- Blows chips off a lathe chuck before a robot loads it, with air at 6 bar.
- Datum: the tool flange's centre; x forward, y left, z up.
- Air outlet: a 4.1 mm hole, 11 deep, on the x axis in a bracket face at x = 74.
- Two grippers sit on axes from the datum, 45° above and below x. Each is a 100 mm cylinder from 55 to 111 mm along its axis.
- Their nearest jaw bars are 20 mm wide about y = 0. They reach 90 mm out from the gripper's axis, between 115 and 129 mm along it.
- Target: the chuck face, about 190 mm along the upper axis and within 50 mm of it.
- From 158 to 161 mm on the upper axis stands a star with arms 13 mm wide and 66 mm long; one points 60° to the left of the jaw bar.
- While the chuck is blown, the upper gripper may hold the finished part, which presses the star in. The part's rim, up to 86 mm across, then lies from 155 to 177 mm along the axis.
- The jet's centre must miss the jaw bar by 10 mm, and the star and the held part.
- Coolant and chips; 2,000 a year.

The outlet points straight ahead, but the chuck lies up at 45° behind a jaw bar. The tube therefore has to come out between the grippers, step aside and turn upward.

A 4 mm stainless tube resists coolant and holds its shape without a bracket. Its 0.75 mm wall leaves a 2.5 mm bore. The wire bender makes both bends at one radius, 10 mm.

The tube starts 10 mm deep in the hole, where it is glued. After 18 mm a 35° bend takes it left and down. After another 40 mm a 112° bend turns it up. A last straight of 27 mm aims the jet.

The tip stands at x = 135, y = 25, z = 14 and points almost straight up, leaning left. Where the jet passes the jaw bar it is at y = 27, so its centre clears the bar's side by 17 mm. It passes the far edge of the star's arm by only 4 mm, and the rim of a held part by only 2 mm, so the spreading jet will brush them; whether enough air still reaches the chuck is to be tested. It meets the chuck about 44 mm from the axis.

CAD program (CadQuery, mm):

```python
"""Blow tube. The origin is its glued end, at x = 64 from the flange's centre; here x points forward, y up and z to the right."""

import math

import cadquery as cq

BLOW_TUBE_D, BLOW_TUBE_WALL, BLOW_BEND_R, BLOW_TUBE = 4, 0.75, 10, [(18, 35, 35), (40, 132, 112), (27, 0, 0)]  # feed, turn, bend


def blow_tube_line():
    def between(start, side, angle):
        """The unit vector at an angle from start towards side, which is square to it."""
        return start * math.cos(math.radians(angle)) + side * math.sin(math.radians(angle))

    edges = []
    at, ahead, toward = cq.Vector(0, 0, 0), cq.Vector(1, 0, 0), cq.Vector(0, -1, 0)
    for feed, turn, angle in BLOW_TUBE:
        end = at + ahead * feed
        edges.append(cq.Edge.makeLine(at, end))
        at, toward = end, between(toward, ahead.cross(toward), turn)
        if angle:
            centre, back = at + toward * BLOW_BEND_R, ahead * -1
            middle, end = [centre - between(toward, back, share * angle) * BLOW_BEND_R for share in (0.5, 1)]
            edges.append(cq.Edge.makeThreePointArc(at, middle, end))
            at, ahead, toward = end, between(ahead, toward, angle), between(toward, back, angle)
    return cq.Wire.assembleEdges(edges)


result = (
    cq.Workplane("YZ")
    .circle(BLOW_TUBE_D / 2)
    .circle(BLOW_TUBE_D / 2 - BLOW_TUBE_WALL)
    .sweep(blow_tube_line())
)
```
